One pin joins a vehicle's upright column to the axle frame that rocks on it by 9° each way. The pin stays still in the column, and the frame's bushes turn on it. Datum: the middle of the column's foot.

- Foot: 28 mm wide, cross hole 16 mm.
- Bushes: bore 16.05 mm, from 14.25 to 38 mm on each side.
- An M8 set screw comes up through the foot at the datum. It must stop the pin from turning and from wandering out.
- Load: up to 2.0 kN across the middle.
- Room: 80 mm in all, between two motors.
- Pushed in from one end with the column in place; greased. 400 a year.

With 2.0 kN taken as a point load and the bush centres 52 mm apart, the pin bends with 2000 x 52 / 4 = 26 N m. It is turned from tempered 42CrMo4 bar and left bright, so it needs no hardening afterwards.

The diameter is 15.95 mm, which slides into the foot and leaves 0.1 mm in the bushes. The length is 76 mm, flush with the outer ends of the bushes and 2 mm clear of each motor's room. Both ends have 1 mm chamfers to find the far bush.

A groove 9 mm wide and 14 mm in diameter runs round the middle. The 8 mm set screw presses on its floor, and its walls keep the pin in place even if the screw works a little loose. Being all round, it needs no lining up. The groove is the weakest section, and there the 26 N m make about 97 MPa.

The part in FreeCAD (millimetres):

```python
"""Pivot pin, lying along z from one end at z = 0; the middle of the column's foot is at z = 38."""

import FreeCAD as App
import Part
from FreeCAD import Vector

EDGE = 0.5                                  # lead-in on shaft ends and bores
RUN = 0.05                                  # running clearance, taken off the shaft
PIVOT_D = 16
PIVOT_GROOVE = (14, 9)
CHEEK_X = 26
CHEEK_T = 12

PIVOT_PIN_L = 2 * (CHEEK_X + CHEEK_T)

pin = Part.makeCylinder((PIVOT_D - RUN) / 2, PIVOT_PIN_L)
pin = pin.makeChamfer(2 * EDGE, [e for e in pin.Edges if isinstance(e.Curve, Part.Circle)])

# groove for the set screw
groove_d, groove_w = PIVOT_GROOVE
foot = Vector(0, 0, (PIVOT_PIN_L - groove_w) / 2)
groove = Part.makeCylinder(PIVOT_D, groove_w, foot).cut(Part.makeCylinder(groove_d / 2, groove_w, foot))
pin = pin.cut(groove)

result = pin
Part.show(result)
```
